A strap holds a battery pack down on a robot's deck, but the pack could still slide out from under it lengthwise. Put a stop at each end.

Heights are from the deck's top face. The pack weighs 228 g, is 76 mm long, 45 mm wide and 42 mm high, and lies on the deck. At each end, on the pack's centre line, the 5 mm deck has a slot of 16.4 x 5.4 mm, with the long side across the pack and the middle 3 mm beyond the pack's end. At the front end two wires, 3.4 mm thick, leave the pack 22 mm up and must not rub.

Worst case, the robot is stood on its nose and one stop bears the whole pack, 2.2 N. The deck is acrylic. Students lift the pack out past the stops. We need 50 a year.

The slot asks for a plate about 5 mm thick, and the deck is cut from just such a sheet. So the stop is laser-cut from the same cast acrylic, and glued in by its tab. The glue must be free of solvent, which would craze the cut edges, and thick enough to fill the play.

The tab is 16 mm wide and 5 mm deep: 0.4 mm of play in the slot, and flush with the underside of the deck. Cast sheet sold as 5 mm can be up to 0.9 mm thicker, and over 5.4 mm it doesn't enter the slot, so measure it first and cut the stops from a piece of 5.2 mm at most. Above the tab the plate widens to 24 mm. The two shoulders rest on the deck and set the height.

It stands 16 mm high. The wires' lower side is at 20.3 mm, so they clear it by about 4 mm, and the pack needs only a short lift to come out. If the whole 2.2 N acts at the top edge, the tab's root sees 2.2 x 16 / 67 = 0.5 MPa, which is nothing for acrylic.

The top corners are rounded to 3 mm, for the hands and the wires. Both ends take the same piece.

The part in FreeCAD (millimetres):

```python
"""Pack stop, drawn lying flat: Y is up, from the deck's top face, and Z runs along the pack."""

import FreeCAD as App
import Part
from FreeCAD import Vector

PLATE_T = 5
PLATE_R = 3
TAB_W = 16
STOP = (24, 16)

stop = Part.makeBox(STOP[0], STOP[1], PLATE_T, Vector(-STOP[0] / 2, 0, 0))
top_corners = [
    e for e in stop.Edges
    if abs(e.CenterOfMass.y - STOP[1]) < 0.01
    and abs(abs(e.CenterOfMass.x) - STOP[0] / 2) < 0.01
]
stop = stop.makeFillet(PLATE_R, top_corners)

tab = Part.makeBox(TAB_W, PLATE_T, PLATE_T, Vector(-TAB_W / 2, -PLATE_T, 0))

result = stop.fuse(tab).removeSplitter()
Part.show(result)
```
